The rear end of a driverless towing cart has to be closed between two side channels of 3 mm steel sheet, and the frame held square there. With x from the centre line and z from the floor, the channels' outer faces stand at x = ±270 and run from z = 25 to 287, with outside bends of 6 mm radius. Six devices with M22 necks, for 22.3 mm holes, are worked from behind the cart: emergency stop, reset button, key switch, pendant socket, aerial (head 44 mm across) and battery isolator (body 56 mm square, inside). Inside, an electrics plate lies at z = 180 and the channels' upper flanges begin at z = 284; the heat of the electrics must get out. We need 120 a year for dry halls.

A flat plate does all of this, so I laser it from the same 3 mm S235 as the channels and weld it to their ends. It measures 540 × 262 mm, and its 6 mm corners follow the channels' bends.

The six holes lie in one row at z = 240. There the isolator's body reaches from 212 to 268, clear of the electrics plate below and the flanges above. The holes are 55 to 70 mm apart, which leaves room for fingers and for the aerial's wide head. The emergency stop sits at one end of the row, where a hand finds it without searching.

Outside the row, at x = ±225, are five upright slots a side, each 56 × 5 mm. Together they open about 2,700 mm² at the level of the electrics. All of it is cut in one pass, with no bend and no second set-up.

The part in FreeCAD (millimetres):

```python
"""Tail plate."""

import FreeCAD as App
import Part
from FreeCAD import Vector

BUTTON_HOLE = 22.3
HALF = 270
SKIRT = 25
DECK = 287
WALL = 3
TAIL_Z, TAIL_X, VENT_X = 240, {"stop": -170, "reset": -110, "release": -55, "pendant": 0, "aerial": 60, "isolator": 130}, 225


def slot(x, z, length, width):
    """An upright slot through the wall, centred on x and z."""
    r = width / 2
    h = length / 2 - r
    a, b = Vector(x - r, 0, z - h), Vector(x + r, 0, z - h)
    c, d = Vector(x + r, 0, z + h), Vector(x - r, 0, z + h)
    wire = Part.Wire([
        Part.Arc(a, Vector(x, 0, z - h - r), b).toShape(),
        Part.LineSegment(b, c).toShape(),
        Part.Arc(c, Vector(x, 0, z + h + r), d).toShape(),
        Part.LineSegment(d, a).toShape(),
    ])
    return Part.Face(wire).extrude(Vector(0, WALL, 0))


plate = Part.makeBox(2 * HALF, WALL, DECK - SKIRT, Vector(-HALF, 0, SKIRT))
plate = plate.makeFillet(2 * WALL, [e for e in plate.Edges if abs(e.Length - WALL) < 1e-6])

holes = [Part.makeCylinder(BUTTON_HOLE / 2, WALL, Vector(x, 0, TAIL_Z), Vector(0, 1, 0)) for x in TAIL_X.values()]
# vents
vents = [slot(x + 12 * i, TAIL_Z, 56, 5) for x in (-VENT_X, VENT_X) for i in range(-2, 3)]

result = plate.cut(holes + vents)
Part.show(result)
```
